Under one end of each of a small drone's corner brackets, two 5 mm bamboo rods need holding. The bracket is a flat bar, 20 mm wide, with two M3 holes 17 mm apart along it. Take the point midway between the holes, on the bracket's underside, as datum. The guard rod runs parallel to the bar, 22 mm inboard and 5 mm below, and passes right through. The skid's rod ends 10 mm inboard and 8 mm below, and from there runs inboard, dipping by 25°. Both rods are glued. A firm landing brings 10 N upward and 1.7 N m of bending from the skid. Eight a year.

Two bores that cross at an angle under a flat pad would take several set-ups to machine. Sintered PA12 gives the shape in one piece, without tooling.

The pad is 26 × 20 × 4 mm and fits the bar's width. Both bores are 5.4 mm, which leaves a film of glue round a bamboo rod that is never quite round, and their mouths are chamfered to let the rods in. The rods' axes pass 7.8 mm apart, so 2.4 mm of nylon stays between the bores.

The skid brings the bending, so its bore is 34 mm deep. The tube round it is 9 mm outside. Where it leaves the rest of the body, the moment is 1.7 N m + 10 N × 19 mm = 1.89 N m on 62 mm³, or 30 MPa, against about 48 MPa for the nylon and without counting the rod inside. A web 8 mm wide ties both tubes to the pad.

The part in build123d (millimetres):

```python
"""Skid socket.

The origin lies 5 mm below the datum on the bracket's underside, level with the guard rod's axis; x runs along the bar, and inboard is -y.
"""

from build123d import *

M3_CLEAR = 3.4
BOOM = 10
ARM_AT = 345
ROD_BORE = 5.4
GUARD_AT = 323
SOCKET_PAD, SOCKET_SCREWS, SOCKET_D, SOCKET_CROSS, SOCKET_DEEP = (26, 20, 4), 17, 9, 14, 34
SKID_END = 335
SKID_Z = -3
SKID_ANGLE = 25
UP = (Align.CENTER, Align.CENTER, Align.MIN)
FLIP = Rot(180, 0, 0)


def slab(x, y, z):
    """A box between two values on each axis."""
    return Solid.make_box(x[1] - x[0], y[1] - y[0], z[1] - z[0], Plane((x[0], y[0], z[0])))


def both(size):
    return -size / 2, size / 2


def sink(d, lead=0.5):
    """The cone that chamfers the mouth of a hole which runs down from z = 0."""
    return Solid.make_cone(d / 2 - 0.1, d / 2 + lead, lead + 0.1, Plane((0, 0, -lead - 0.1)))


end = SKID_END
z = SKID_Z
angle = SKID_ANGLE

guard = Pos(0, GUARD_AT - ARM_AT, 0) * Rot(0, 90, 0)
inner = Pos(0, end - ARM_AT, z) * Rot(90 + angle, 0, 0)
with BuildPart() as socket:
    with BuildSketch(Plane.XY.offset(BOOM / 2)):
        RectangleRounded(*SOCKET_PAD[:2], 4)
    extrude(amount=-SOCKET_PAD[2])
    add(slab(both(SOCKET_D - 1), (GUARD_AT - ARM_AT, end - ARM_AT + 3), (z, BOOM / 2)))
    with Locations(guard):
        Cylinder(SOCKET_D / 2, SOCKET_CROSS)
    with Locations(inner * Pos(0, 0, -3)):
        Cylinder(SOCKET_D / 2, SOCKET_DEEP + 3, align=UP)
    with Locations(guard):
        Cylinder(ROD_BORE / 2, SOCKET_CROSS, mode=Mode.SUBTRACT)
    with Locations(inner):
        Cylinder(ROD_BORE / 2, SOCKET_DEEP, align=UP, mode=Mode.SUBTRACT)
    with Locations(inner * Pos(0, 0, SOCKET_DEEP), guard * Pos(0, 0, SOCKET_CROSS / 2), guard * FLIP * Pos(0, 0, SOCKET_CROSS / 2)):
        add(sink(ROD_BORE), mode=Mode.SUBTRACT)
    with Locations(*[(x, 0, BOOM / 2) for x in both(SOCKET_SCREWS)]):
        Hole(M3_CLEAR / 2, SOCKET_PAD[2])

result = socket.part
```
